Turning this screw clamps a cable of 8 to 16 mm in a switch's box terminal, and turning it back must lift the pressure pad again. It runs in an M10 x 1.5 thread 15 mm long, whose lower end is 25 mm above the terminal's floor; the pad below is 4 mm thick, with a 5.3 mm hole countersunk at 90 degrees to 8.3 mm on its underside, and travels 18 mm. The tool applies 15 N m from above, a plastic cover lies 54.4 mm above the floor even when the terminal is fully open, and 180,000 screws are needed a year.

With the terminal fully open, the screw's foot is 25 mm above the floor and the cover 54.4 mm, so a 29 mm thread leaves 0.4 mm. Clamping the thinnest cable lowers the screw 10 mm, and all 15 mm of the frame's thread is still engaged.

There is no head, as at the end of its 18 mm travel the screw sinks 4 mm into the frame's thread. A six-lobe socket, drawn as a 5 mm hexagon 7 mm deep, takes the tool; the hexagon leaves 1.2 mm of wall under the thread's root, where one of 6 mm would leave 0.6.

A 5 mm tip passes through the pad and is peened to 7.6 mm in the countersink, so the screw turns freely in the pad but lifts it. That calls for a hard socket and a soft tip: 16MnCr5, cold headed and thread-rolled, then hardened at the socket end only and zinc-plated.

The part in build123d (millimetres):

```python
"""Terminal screw, socket up. Z counts from the thread's foot, 25 mm above the terminal's floor when fully open."""

from build123d import *

SEAM = 0.2
PAD_T = 4
THREAD_D = 10
THREAD_L = 29
TIP_D = 5
PEEN_D = 7.6
SOCKET_AF = 5
SOCKET_DEPTH = 7
CUT = Mode.SUBTRACT


def screw_blank(tip):
    """The terminal screw before its tip is peened."""
    with BuildPart() as screw:
        with BuildSketch():
            Circle(THREAD_D / 2)
        extrude(amount=THREAD_L)
        with BuildSketch():
            Circle(TIP_D / 2)
        extrude(amount=-tip)
        with BuildSketch(Plane.XY.offset(THREAD_L)):
            RegularPolygon(SOCKET_AF / 2, 6, major_radius=False)
        extrude(amount=-SOCKET_DEPTH, mode=CUT)
    return screw.part


tip = PAD_T - SEAM
with BuildPart() as screw:
    add(screw_blank(tip))
    with BuildSketch(Plane.XY.offset(-tip)):
        Circle(PEEN_D / 2)
    extrude(amount=(PEEN_D - TIP_D) / 2, taper=45)

result = screw.part
```
